Each side brush of a floor sweeper is raised by a 6 mm steel lever plate that turns about a 20 mm cross shaft. The hub links plate and shaft. The plate's underside lies 16 mm above the shaft's axis. The hub runs on two flanged bronze bushes, 20 × 23 × 11.5 mm with flanges 30 mm across and 1.5 mm thick, one in each end, between stop faces 43.2 mm apart, the inner one a pack of shims chosen at assembly. On one side of the machine the hub is locked to the shaft by an 8 mm spring pin, 28 mm long, at mid-length; on the other it turns freely through 19 degrees. The pin stands upright, under a 9.2 mm hole in the plate that lets a drift reach it. The brush unit's 70 N hangs 231 mm outboard of the hub's middle, and an actuator adds 500 N almost in line with it. Dusty, dry floors; 600 a year.

The plate needs a flat seat 16 mm above the axis, so 32 mm square bar gives the right height with no milling. S235 welds to the steel plate. The bar is sawn to 40 mm, which with two 1.5 mm flanges leaves 0.2 mm of end play. A saw cut can be out by more than that, so the shims are chosen to set the play.

The 23 mm bore is reamed after welding, since the weld pulls the block out of shape. It leaves 4.5 mm of wall at the flats, and the 30 mm flanges still bear on the ends. Small lead-ins start the bushes.

The bushes' middles are 30 mm apart, so the overhung brush loads each with 70 × 231 / 30 = 540 N. Adding half the actuator's pull gives, apart from knocks, at most 790 N, or about 4 MPa on 20 × 10 mm of bronze.

The 8 mm cross hole passes between the bushes. Both hubs have it, so one piece serves either side.

CAD program (FreeCAD, mm):

```python
"""Lift hub. The left one is pinned to the shaft, the right one turns on it.

Drawn on end, with the shaft's axis along z; the plate lies on a side that the cross hole comes out of.
"""

import FreeCAD as App
import Part
from FreeCAD import Vector

LEAD_IN = 0.5
HUB = 32
HUB_L = 40
BUSH_D = 23
CROSS_PIN_D = 8
RIGHT = Vector(0, 1, 0)

hub = Part.makeBox(HUB, HUB, HUB_L, Vector(-HUB / 2, -HUB / 2, -HUB_L / 2))
hub = hub.cut(Part.makeCylinder(BUSH_D / 2, HUB_L, Vector(0, 0, -HUB_L / 2)))  # reamed for the bushes

# with a lead-in at both ends
rims = [e for e in hub.Edges if isinstance(e.Curve, Part.Circle)]
hub = hub.makeChamfer(LEAD_IN, rims)

hub = hub.cut(Part.makeCylinder(CROSS_PIN_D / 2, HUB, Vector(0, -HUB / 2, 0), RIGHT))

result = hub
Part.show(result)
```
